A motor that turns a work table hangs between two beam rails and needs a housing against overspray and knocks, open at the top. Measured from the table's axis and the rails' underside, the motor reaches 102 mm down and its plug 82 mm out, toward a corner; a 7 mm cable drops from one rail 72 mm inward along the beam. The rails' outer faces are 204 mm apart, their ends lie 85 mm beyond the axis, and each face has M5 threads at ±60 mm, 14 mm up. The housing carries only itself; 400 are needed a year.

With no load to carry, thin sheet is enough: 1.52 mm DC01, laser-cut, folded and painted. The four sides fold up from one floor, so the bottom has no seam.

The floor lies 128 mm below the rails. That leaves about 24 mm under the motor. The box is 170 mm long, which brings it level with the rail ends and encloses the place where the cable drops in.

Two sides are 26 mm taller than the box is deep. They lap the rails' outer faces and carry the Ø5.5 screw holes, so the box comes off downward once four screws are out, two on each face. The other two sides stop 0.5 mm short of the rails. The corners are not welded and leave slots of about 3 mm, which spray fog can still enter. Each slot must therefore be filled, after painting, with a bead of elastic sealant free of silicone, as silicone craters fresh paint.

The part in OpenSCAD (millimetres):

```openscad
// End box. z = 0 is the underside of its floor, and the rails' underside lies at z = 128; the table's axis is the z axis, and the beam runs along x.

$fn = 96;

CLEARANCE = 5.5;  // M5
SHEET = 1.52;
SHEET_R = 2;
BEAM_W = 204;
END_BOX_L = 170;
END_BOX_H = 128;
END_BOX_LAP = 26;
COVER_GAP = 0.5;
END_BOX_SCREWS = [-60, 60];
END_BOX_SCREW_UP = 14;

BEND_ZONE = SHEET + SHEET_R;
x = END_BOX_L / 2 - BEND_ZONE;
y = BEAM_W / 2 - SHEET_R;
eps = 0.5;

function arc(r, from, to, steps = $fn / 4) =
    [for (i = [0:steps]) let (a = from + (to - from) * i / steps)
        [r * cos(a), BEND_ZONE + r * sin(a)]];

// A flange folded up by 90 degrees from a sheet that lies on z = 0; the bend starts at x = edge.
module flange_on(edge, length, height, t = SHEET, r = SHEET_R) {
    translate([edge, 0, 0])
        rotate([90, 0, 0])
            linear_extrude(height = length, center = true)
                polygon(concat(
                    [[-eps, 0]],
                    arc(r + t, -90, 0),
                    [[r + t, height], [r, height]],
                    arc(r, 0, -90),
                    [[-eps, t]]
                ));
}

difference() {
    union() {
        translate([-x, -y, 0])
            cube([2 * x, 2 * y, SHEET]);
        for (side = [0, 180]) {
            rotate([0, 0, side])
                flange_on(x, 2 * y, END_BOX_H - COVER_GAP);
            rotate([0, 0, side + 90])
                flange_on(y, 2 * x, END_BOX_H + END_BOX_LAP);
        }
    }
    for (u = END_BOX_SCREWS)
        translate([u, 0, END_BOX_H + END_BOX_SCREW_UP])
            rotate([90, 0, 0])
                cylinder(d = CLEARANCE, h = 2 * BEAM_W, center = true);
}
```
